Where a shop robot's upright mast passes a level plate, a tie must hold the two together against 250 N in any horizontal direction, which comes from people pushing the tower. Taking the corner between mast and plate as datum, the plate has two M5 threads 20 and 42 mm out from the mast, on a tongue 52 mm wide and 61 mm long, and the mast has an upright slot for M5 nuts on the same centreline. The robot has two such places, so 300 are needed a year.

Two faces at right angles and a modest load call for a plain bent angle. I laser-cut it from 3 mm 5052 aluminium and bend it once.

Both legs are 52 mm long, with 5.5 mm holes at 20 and 42 mm. Equal legs mean it can't be fitted the wrong way round. The upright slot lets the nuts slide to the height that the plate gives, so nothing is forced.

The width is 40 mm, which leaves 6 mm of the tongue free on each side.

The worst load pulls the mast straight away from the plate. If both upright screws share it, its lever is 31 mm: 250 × 31 / (40 × 3² / 6) = 129 MPa at the bend. The sheet yields at about 190. The mast also keeps the leg upright, so the true figure is lower.

The first hole lies far enough from the bend for a screw head to sit flat and a key to reach it.

The part in OpenSCAD (millimetres):

```openscad
// Spine angle.

$fn = 96;

CLEAR_5 = 5.5;  // M5 clearance hole, ISO 273 medium
BEND_R = 4;  // inside radius
BRACKET_T = 3;
// width, length of each leg, and its holes' distances from the corner
ANGLE_W = 40;
ANGLE_LEG = 52;
ANGLE_HOLES = [20, 42];
eps = 0.1;

function arc(c, r, from, to, n = $fn / 4) =
    [for (i = [0:n]) let (a = from + (to - from) * i / n) c + r * [cos(a), sin(a)]];

// The section of a bent sheet: its outer faces lie on the axes. r is the inside radius.
module folded(leg, t, r) {
    centre = [r + t, r + t];
    polygon(concat(
        [[leg, 0], [leg, t]],
        arc(centre, r, 270, 180),
        [[t, leg], [0, leg]],
        arc(centre, r + t, 180, 270)
    ));
}

module hole() {
    translate([0, 0, -eps])
        cylinder(d = CLEAR_5, h = BRACKET_T + 2 * eps);
}

difference() {
    rotate([90, 0, 0])
        linear_extrude(height = ANGLE_W, center = true)
            folded(ANGLE_LEG, BRACKET_T, BEND_R);
    for (d = ANGLE_HOLES) {
        translate([d, 0, 0]) hole();
        translate([0, 0, d]) rotate([0, 90, 0]) hole();
    }
}
```
